A drone's motor controller sits in a shallow metal case that cools it, beside the arm, in rain and spray. Its open side needs a lid. The datum is the centre of the case's rim.

- The rim is 176 x 76 mm, with four M3 threads at x ±93, y ±26.
- In the middle of each short end a rubber seal for the leads is shared between case and lid. It is an oval of 31.6 x 13.6 mm and must be squeezed to 30 x 12 mm. The case holds one half of it.
- The board's capacitors need at least 22 mm clear above the rim.
- The board carries 68 V and up to 112 A in bursts, so the lid must not feed a fire.
- The depot must be able to open it with hand tools.
- 4,000 a year.

The case carries away the heat, so the lid can be plastic. I choose flame-retardant, glass-filled nylon, which also insulates.

It is a plain tray with 2.5 mm walls, 27 mm deep outside and 24.5 mm inside, which clears the capacitors. The sides lean by 2.5° and the edges of the top are rounded by 4 mm, so it leaves a simple two-plate mould without slides.

Each short end has a half-oval notch, 30 mm wide and 6 mm deep. With the matching notch in the case it squeezes the rubber by 0.8 mm all round as the screws are tightened.

Four ears, 3 mm thick, stand outside the walls with 3.4 mm holes over the case's threads. The screws thus stay out of the dry space, and the flat rim inside them is free for a bead of sealant.

The part in build123d (millimetres):

```python
"""Controller lid, drawn upside down: its rim lies on z = 0, centred on the datum, and its closed top at z = -27."""

from math import radians, tan
from build123d import *

CLEAR = {3: 3.4, 4: 4.5, 5: 5.5, 6: 6.6}  # ISO 273 clearance holes
MOULD_DRAFT = 1.5
WALL = 2.5
PORT_D = 22
ESC_SIZE = (176, 76)
ESC_LID = 27
ESC_EARS = [(x, y) for x in (-93, 93) for y in (-26, 26)]
SEAL_SIZE = (30, 12)
CUT = Mode.SUBTRACT


def rounded(width, height, radius=0, at=(0, 0)):
    with BuildSketch() as s, Locations(at):
        RectangleRounded(width, height, radius) if radius else Rectangle(width, height)
    return s.sketch


def oval(length, width):
    with BuildSketch() as s:
        SlotOverall(length, width) if length > width else Circle(width / 2)
    return s.sketch


def prism(sketch, start, end, draft=0, mode=Mode.ADD, on=Plane.XY, pattern=(Pos(),)):
    """Extrudes a sketch along the plane's normal, once at each place of the pattern; it narrows by the draft from start to end."""
    with BuildPart() as p:
        extrude(sketch, abs(end - start), dir=(0, 0, 1), taper=draft)
    solid = p.part if end > start else p.part.mirror(Plane.XY)
    add([on.offset(start).location * place * solid for place in pattern], mode=mode)


def posts(places, d, start, end, draft=0, mode=Mode.ADD, on=Plane.XY):
    """Round posts along the plane's normal, d across at their start."""
    length = abs(end - start)
    tip = d / 2 - length * tan(radians(draft))
    feet = [Plane(on.from_local_coords((x, y, start)), x_dir=on.x_dir, z_dir=on.z_dir * (end - start)) for x, y in places]
    add([Solid.make_cone(d / 2, tip, length, f) if draft else Solid.make_cylinder(d / 2, length, f) for f in feet], mode=mode)


def holes(places, d, start, end, draft=0, on=Plane.XY):
    posts(places, d, start, end, draft, CUT, on)


def tray_body(size, depth, inset=0):
    with BuildPart() as p:
        prism(rounded(size[0] - 2 * inset, size[1] - 2 * inset, 9 - inset), 0, inset - depth, 2.5)
        fillet(p.edges().group_by(Axis.Z)[0], 4 - inset)
    return p.part


def tray(size, depth, ears, ear_height, ear_hole, ports, port=(PORT_D, PORT_D)):
    """Half a box with screw ears at its ends; each port (x, y, angle) is half a grommet's hole."""
    add(tray_body(size, depth))
    for x, y in ears:
        prism(rounded(14, 9, 4.4, (x - (2.5 if x > 0 else -2.5), y)), 0, -3, MOULD_DRAFT)
    if ear_height > 3:
        posts(ears, 7.6, -3, -ear_height, MOULD_DRAFT)
    add(tray_body(size, depth, WALL), mode=CUT)
    if ear_hole:
        holes(ears, ear_hole, -ear_height, 0)
    for x, y, angle in ports:
        prism(oval(*port), -6, 6, mode=CUT, on=Plane(Pos(x, y) * Rot(0, 0, angle) * Plane.YZ.location))


ESC_PORTS = [(way * (ESC_SIZE[0] - WALL) / 2, 0, 0) for way in (-1, 1)]

with BuildPart() as p:
    tray(ESC_SIZE, ESC_LID, ESC_EARS, 3, CLEAR[3], ESC_PORTS, SEAL_SIZE)

result = p.part
```
